- Lever that locks a fuse holder's folding joint while the fuse link's cable is taut. When the link melts it must turn about 90°, pull the cable from the tube and free the joint.
- Datum: its 5 mm pin, between trunnion walls 24 mm apart, under a roof 8 mm above. Front is toward the tube.
- Round the pin are a 20 mm long spacer and a coil spring, 15.3 mm outside, that turns the lever with 0.57 N m.
- The joint's finger, 24 mm wide, ends 1 mm above the datum with its front face 13 mm in front. It pushes forward with 31 N.
- The cable, 2 to 5 mm thick, leaves the tube 42 mm in front and 11 mm above. It passes under the lever to a screw 11 mm behind and 14 mm above.
- Steady pull on the link: 40 N at most. The cable must not be cut or kinked.
- Outdoors, salt, hot arc gas. 20,000 a year.

The link may hold the lock but should feel little of the joint's push, so the finger has to bear close to the pin and the cable far from it.

- **Horns:** the side walls rise 3.5 mm in front of the finger. They take its 31 N at most 4.5 mm above the pin, which is 0.14 N m.
- **Tongue:** it reaches out to the tube's bore, where the cable holds it on a net lever of 27 mm. The link carries (0.57 + 0.14)/0.027 = 26 N.
- **Cable path:** a notch 5.5 mm wide and 6.5 mm deep keeps cables up to 5 mm on the tongue. The bends have an outside radius of 9.5 mm, so a 3 mm cable turns gently, on three diameters. For a 5 mm cable it is under two: draw one tight over a first flipper and look for kinks.
- **Channel:** 1.5 mm sheet folded to 23.2 mm wide, 0.4 mm clear of each trunnion wall. The spacer and spring fit inside, and the spring pushes on the web.
- **Ears:** the rear corners of the walls strike the trunnion's roof and end the turn.
- **Making:** stamped in stainless, which stands salt and arc gas, and tumbled so that no burr meets the cable.

The model, in FreeCAD:

```python
"""Flipper, from its pin, with its front toward -x.

Drawn with its web level. When set it lies turned 20 degrees about the pin, front down; FLIPPER_SIDE is measured as set.
"""

import math
import FreeCAD as App
import Part
from FreeCAD import Vector

PIN_HOLE = 5.2
FINGER_Z = 1
CATCH_X = (-13.4, -14, -17.5)
CATCH_Z = 4.5
FLIPPER_T, FLIPPER_W, FLIPPER_R, FLIPPER_WEB, FLIPPER_SET = 1.5, 23.2, 1.5, 9.5, 20
FLIPPER_BACK, FLIPPER_FRONT, EAR_X = 6, -20, -2
EAR = ((EAR_X, -6), (1, -6), (2.5, -7.5), (FLIPPER_BACK, -7.5))  # the pin's ears stand free of the heel, and strike the trunnion's roof
TONGUE_KNEE, TONGUE_L, TONGUE_BEND, TIP_L, TIP_BEND = -25, 15.5, 55, 10.5, 25  # the tongue is drawn out to the bore
HEEL_KNEE, HEEL_L, HEEL_BEND, TONGUE_R = 2, 3.5, 25, 8  # tip, knee and heel turn the cable on an outside radius of 9.5, three diameters of a 3 mm cable
FLIPPER_SIDE, SIDE_H = ((-2, 6), (-6, FINGER_Z), (CATCH_X[0], FINGER_Z), (CATCH_X[1], CATCH_Z), (CATCH_X[2], CATCH_Z)), 4
NOTCH_W, NOTCH_DEPTH, FLIPPER_CORNER = 5.5, 6.5, 0.8  # the notch keeps cables of 2 to 5 on the tongue
EDGE = 1


def go(start, length, angle):
    """The point that lies a length from start, at an angle above +x."""
    return start[0] + length * math.cos(math.radians(angle)), start[1] + length * math.sin(math.radians(angle))


def turned(point, angle):
    return go(go((0, 0), point[0], angle), point[1], angle + 90)


TONGUE_W = FLIPPER_W - 2 * (FLIPPER_T + FLIPPER_R)
HEEL_FOOT, TONGUE_FOOT = [(x, FLIPPER_T / 2 - FLIPPER_WEB) for x in (HEEL_KNEE, TONGUE_KNEE)]
TIP_FOOT, TIP_LEAN = go(TONGUE_FOOT, TONGUE_L, 180 - TONGUE_BEND), TONGUE_BEND + TIP_BEND
TONGUE_PATH = go(HEEL_FOOT, HEEL_L, HEEL_BEND), HEEL_FOOT, TONGUE_FOOT, TIP_FOOT, go(TIP_FOOT, TIP_L, 180 - TIP_LEAN)
FLIPPER_EDGE = (*EAR, (FLIPPER_BACK, SIDE_H), *[turned(corner, -FLIPPER_SET) for corner in FLIPPER_SIDE], (FLIPPER_FRONT, SIDE_H))


def prism(corners, width):
    """A prism centred on y = 0, from a profile of (point, corner radius) pairs."""
    points = [point for point, _ in corners]
    arcs = []
    for i, (point, radius) in enumerate(corners):
        before = (points[i - 1] - point).normalize()
        after = (points[(i + 1) % len(points)] - point).normalize()
        if radius:
            half = before.getAngle(after) / 2
            reach = radius / math.tan(half)
            middle = point + (before + after).normalize() * (radius / math.sin(half) - radius)
            arcs.append((point + before * reach, middle, point + after * reach))
        else:
            arcs.append((point, None, point))
    edges = []
    for i, (start, middle, end) in enumerate(arcs):
        if middle is not None:
            edges.append(Part.Arc(start, middle, end).toShape())
        edges.append(Part.LineSegment(end, arcs[(i + 1) % len(arcs)][0]).toShape())
    face = Part.Face(Part.Wire(edges))
    return face.extrude(Vector(0, width, 0)).translated(Vector(0, -width / 2, 0))


def bent(path, thickness, radius, width, corner=0):
    """A strip bent along a path, with the corners of its ends rounded."""
    points = [Vector(x, 0, z) for x, z in path]
    normals = [Vector(a.z - b.z, 0, b.x - a.x).normalize() for a, b in zip(points, points[1:])]
    left, right = [], []
    for point, n, m in zip(points, normals[:1] + normals, normals + normals[-1:]):
        mitre = (n + m) * (thickness / 2 / (1 + n.dot(m)))
        turn = n.x * m.z - n.z * m.x
        if turn > 0:
            radii = radius, radius + thickness
        elif turn < 0:
            radii = radius + thickness, radius
        else:
            radii = 0, 0
        left.append((point + mitre, radii[0]))
        right.append((point - mitre, radii[1]))
    strip = prism(left + right[::-1], width)
    if corner:
        ends = [Vector(x, y, z) for x, z in (path[0], path[-1]) for y in (-width / 2, width / 2)]
        strip = strip.makeFillet(corner, [e for e in strip.Edges if any((e.CenterOfMass - end).Length < 1e-4 for end in ends)])
    return strip


def channel(width, high, thickness, radius, front, back):
    """A U along x that opens upward, the outside of its web on z = 0."""
    y, z = (width - thickness) / 2, thickness / 2
    strip = bent(((-y, high), (-y, z), (y, z), (y, high)), thickness, radius, back - front)
    return strip.rotated(Vector(0, 0, 0), Vector(0, 0, 1), 90).translated(Vector((front + back) / 2, 0, 0))


flipper = channel(FLIPPER_W, 3 * FLIPPER_WEB, FLIPPER_T, FLIPPER_R, FLIPPER_FRONT, EAR_X).translated(Vector(0, 0, -FLIPPER_WEB))
ears = [
    Part.makeBox(FLIPPER_BACK - EAR_X, FLIPPER_T, 2 * FLIPPER_WEB, Vector(EAR_X, y - FLIPPER_T / 2, -FLIPPER_WEB))
    for y in ((FLIPPER_W - FLIPPER_T) / 2, -(FLIPPER_W - FLIPPER_T) / 2)
]
flipper = flipper.multiFuse(ears).removeSplitter()

outline = ((EAR_X, -2 * FLIPPER_WEB), *FLIPPER_EDGE, (FLIPPER_FRONT, -2 * FLIPPER_WEB))
side = prism([(Vector(x, 0, z), FLIPPER_CORNER) for x, z in outline], 2 * FLIPPER_W)
pin_hole = Part.makeCylinder(PIN_HOLE / 2, 2 * FLIPPER_W, Vector(0, -FLIPPER_W, 0), Vector(0, 1, 0))
flipper = flipper.common(side).cut(pin_hole)

flipper = flipper.fuse(bent(TONGUE_PATH, FLIPPER_T, TONGUE_R, TONGUE_W, EDGE)).removeSplitter()

# cable notch
reach = NOTCH_DEPTH - NOTCH_W / 2
notch = Part.makeBox(2 * reach, NOTCH_W, 2 * FLIPPER_T, Vector(-reach, -NOTCH_W / 2, -FLIPPER_T))
notch = notch.fuse(Part.makeCylinder(NOTCH_W / 2, 2 * FLIPPER_T, Vector(reach, 0, -FLIPPER_T))).removeSplitter()
notch.Placement = App.Placement(Vector(TONGUE_PATH[-1][0], 0, TONGUE_PATH[-1][1]), App.Rotation(Vector(0, 1, 0), TIP_LEAN))

result = flipper.cut(notch).removeSplitter()
Part.show(result)
```
